The nose of a hotel robot has a slot through which a safety laser looks out. We need the slot's ceiling, which also gives the covers' magnets something to hold on. Datum: the floor between the drive wheels, nose toward -x, z up.

- Underside at z = 229, dark and without glare.
- The laser's axis is at x = -255, y = 0. Its window is 47 in radius at this height, and its field spans 240°.
- Two chassis sides, 4 thick, carry this part. Their outer faces are at y = ±92. Above the ceiling they reach forward to x = -275, and up to z = 366. In the slot below it they end at x = -200. Their 5 mm rivet holes for this part are at x = -250 and -220, z = 244.
- The covers' inner faces follow the base's plan. Magnets of 15 diameter, centred at z = 244, meet this part at (-145, ±238), (-295, ±148) and (-326, 0), square to the cover.
- Over each magnet, a hanger 14 wide inside the cover rests on this part at z = 253. The hangers carry the cover's weight.
- The drive modules come out sideways behind x = -118.
- The covers are pulled off often by hand.
- Yearly need: 100.

Magnets need steel, so this is one piece of 1.5 mm DC01, laser cut, bent and powder coated matt black.

The flat sheet follows the edges of the laser's 240° field and stays 1.5 mm inside the covers. It ends at x = -118, where the drive modules need their way out. An opening 110 mm wide leaves 8 mm beside the laser's window.

Five tabs, 20 mm wide and 24 mm high, are bent up where the magnets land, each turned square to its cover. Relief slots beside them keep the bends from tearing the sheet. Making the tabs from the same sheet saves five brackets and their fixings.

Two flanges lie against the outer faces of the chassis sides, each with two 5 mm rivet holes 30 mm apart. They are bent up from the edges of a cut-out between them. Two 4.5 mm holes in the wings hold the part down while its edges are broken, and it hangs by them in the coating line.

The model, in CadQuery:

```python
"""Slot roof. x and y are the robot's; z = 0 is the sheet's underside, 229 above the floor."""

import math
import cadquery as cq

BASE_WAIST = (335, 284, 188, 174, 246, 250, 168, 247, 296, 199, 344)
BASE_RADII = (45, 70, 90, 40)
WALL = 3.5
STEEL = 1.5
SIDE_OUT = 92
BULKHEAD_X = -200
RIVET_HOLE = 5
ROOF_RIVETS = (-250, -220)
ROOF_HOLES = [(-240, -140), (-240, 140)]  # the slot's roof is screwed down by these to break its edges, and hangs by them to be coated
MAGNET_UP = 15
MAGNET_H = 5
TAB_H = 24
SIDE_MAGNET_X = 145
NOSE_MAGNET_Y = (-150, 150)
LASER_X = -255
LASER_FIELD = 240
ROD_X = 94

nose, fx, fy, sx, sy, side, hx, hy, rx, ry, tail = BASE_WAIST

SIDES = (-1, 1)


def polar(radius, angle):
    return radius * math.cos(math.radians(angle)), radius * math.sin(math.radians(angle))


def waist(inset):
    """The robot seen from above: bowed nose, sides and tail, joined by corner facets."""
    outline = (
        cq.Workplane()
        .moveTo(-fx, fy)
        .threePointArc((-nose, 0), (-fx, -fy))
        .lineTo(-sx, -sy)
        .threePointArc((0, -side), (hx, -hy))
        .lineTo(rx, -ry)
        .threePointArc((tail, 0), (rx, ry))
        .lineTo(hx, hy)
        .threePointArc((0, side), (-sx, sy))
        .close()
    )
    face = cq.Face.makeFromWires(outline.val())
    for x, radius in zip((-fx, -sx, hx, rx), BASE_RADII):
        face = face.fillet2D(radius, [v for v in face.Vertices() if abs(v.X - x) < 1e-3])
    return face.outerWire().offset2D(-inset)[0]


def oblong(x0, x1, y0, y1, t=STEEL):
    return cq.Workplane().center((x0 + x1) / 2, (y0 + y1) / 2).rect(x1 - x0, y1 - y0).extrude(t)


def placed(body, at, heading):
    return body.rotate((0, 0, 0), (0, 0, 1), heading).translate((at[0], at[1], 0))


def flange(at, heading, width, height, t, holes=()):
    """A flange on a sheet that lies on z = 0, bent with an inner radius of t. It starts at a point and leaves along heading (degrees).
    height: along the flange, as measured outside; holes: (across, height, diameter)."""
    s = math.sqrt(0.5)
    bent = (
        cq.Workplane("XZ")
        .moveTo(0, 0)
        .threePointArc((2 * t * s, 2 * t - 2 * t * s), (2 * t, 2 * t))
        .lineTo(2 * t, height)
        .lineTo(t, height)
        .lineTo(t, 2 * t)
        .threePointArc((t * s, 2 * t - t * s), (0, t))
        .close()
        .extrude(width / 2, both=True)
        .edges("|X and >Z")
        .fillet(3)
    )
    for across, up, diameter in holes:
        bent = bent.cut(cq.Workplane("YZ").center(across, up).circle(diameter / 2).extrude(3 * t))
    return placed(bent, at, heading)


def relief(at, heading, width, t, length=60):
    """The room that a flange and its two relief slots take out of the sheet."""
    ends = cq.Workplane().pushPoints([(0, k * (width + t) / 2) for k in SIDES]).circle(t / 2).extrude(t)
    room = oblong(0, length, -width / 2 - t, width / 2 + t, t).union(ends)
    return placed(room, at, heading)


def striker(arc, x=None, y=None, way=1):
    """Where a cover's magnet meets its tab: the point on the magnet's free face, and the heading outward."""
    centre, radius = arc.arcCenter(), arc.radius() - WALL
    if x is not None:
        dx = x - centre.x
        dy = way * math.sqrt(radius**2 - dx**2)
    else:
        dy = y - centre.y
        dx = way * math.sqrt(radius**2 - dy**2)
    heading = math.degrees(math.atan2(dy, dx))
    back = polar(radius - MAGNET_H - 0.2, heading)
    return (centre.x + back[0], centre.y + back[1]), heading


def slot_strikers():
    strikers = []
    for k in SIDES:
        arc = cq.Edge.makeThreePointArc(cq.Vector(-sx, k * sy), cq.Vector(0, k * side), cq.Vector(hx, k * hy))
        strikers.append(striker(arc, x=-SIDE_MAGNET_X, way=k))
    return strikers


def nose_strikers():
    arc = cq.Edge.makeThreePointArc(cq.Vector(-fx, fy), cq.Vector(-nose, 0), cq.Vector(-fx, -fy))
    return [striker(arc, y=y, way=-1) for y in (*NOSE_MAGNET_Y, 0)]


def with_tabs(sheet, strikers, t=STEEL):
    for (x, y), heading in strikers:
        back = polar(2 * t, heading)
        start = (x - back[0], y - back[1])
        sheet = sheet.cut(relief(start, heading, 20, t)).union(flange(start, heading, 20, TAB_H, t))
    return sheet


def field_edge(y):
    """x of the edge of the laser's field."""
    return LASER_X + abs(y) * math.tan(math.radians(LASER_FIELD / 2 - 90))


def slot_sheet():
    inner, outer = SIDE_OUT + 3, 260
    field = (
        cq.Workplane()
        .polyline([
            (-360, -outer), (field_edge(outer), -outer), (field_edge(inner), -inner), (BULKHEAD_X - 0.5, -inner),
            (BULKHEAD_X - 0.5, inner), (field_edge(inner), inner), (field_edge(outer), outer), (-360, outer),
        ])
        .close()
        .extrude(STEEL)
    )
    return (
        cq.Workplane(obj=waist(WALL + 1.5))
        .toPending()
        .extrude(STEEL)
        .intersect(field)
        .cut(oblong(-ROD_X - 24, 0, -outer, outer))  # the drive modules come out past its tips
    )


mid, edge = sum(ROOF_RIVETS) / 2, SIDE_OUT + 2 * STEEL
roof = (
    slot_sheet()
    .cut(oblong(-310, -190, -55, 55).edges("|Z").fillet(10))
    .cut(oblong(mid - 32, -190, -edge, edge))
    .cut(cq.Workplane().pushPoints(ROOF_HOLES).circle(4.5 / 2).extrude(STEEL))
)
for k in SIDES:
    roof = roof.union(
        flange((mid, k * edge), -k * 90, 56, MAGNET_UP + 8, STEEL, [(x - mid, MAGNET_UP, RIVET_HOLE) for x in ROOF_RIVETS])
    )

result = with_tabs(roof, slot_strikers() + nose_strikers())
```
